Two parallel steel plates form a hollow arm beside an excavator's coupler. At the rear end they need a stay that holds them apart and stops them folding together when the arm hits something.

The plates are 6 mm thick, with 100 mm between their inner faces. Each has a notch in its rear edge, 22.4 mm wide and 6 mm deep, one straight above the other. A cylinder's eye of 33 mm radius swings about a pin 51 mm ahead of that rear edge and must stay free. Mud has to fall out of the arm, so don't close the end fully. The stay should also set the plates' spacing while the arm is built. 800 a year.

A flat strip across the end does this. It is 32 mm wide and 100 mm high between its shoulders, with a 22 mm tab at each end. The tabs drop into the notches with 0.2 mm a side and end flush with the plates' outer faces. The 5 mm shoulders beside them stop on the inner faces, so the strip gauges the 100 mm gap before welding.

At 6 mm thick it fills the notches' depth and stands 12 mm behind the swinging eye. The rest of the arm's end stays open for mud to leave.

It is a plain outline in plate, so it is laser cut. S355 welds readily and is strong enough for a stay.

The model, in CadQuery:

```python
"""End strip, drawn lying flat: its height runs along y, from midway between the plates, and its thickness up from z = 0."""

import cadquery as cq

ARM_Z, PLATE_T = 56, 6
INSIDE_Z = ARM_Z - PLATE_T
STRIP_W = 32
TAB_W = 22

strip = (
    cq.Workplane("XY")
    .rect(STRIP_W, 2 * INSIDE_Z)
    .extrude(PLATE_T)
    .union(cq.Workplane("XY").rect(TAB_W, 2 * ARM_Z).extrude(PLATE_T))
)

result = strip
```
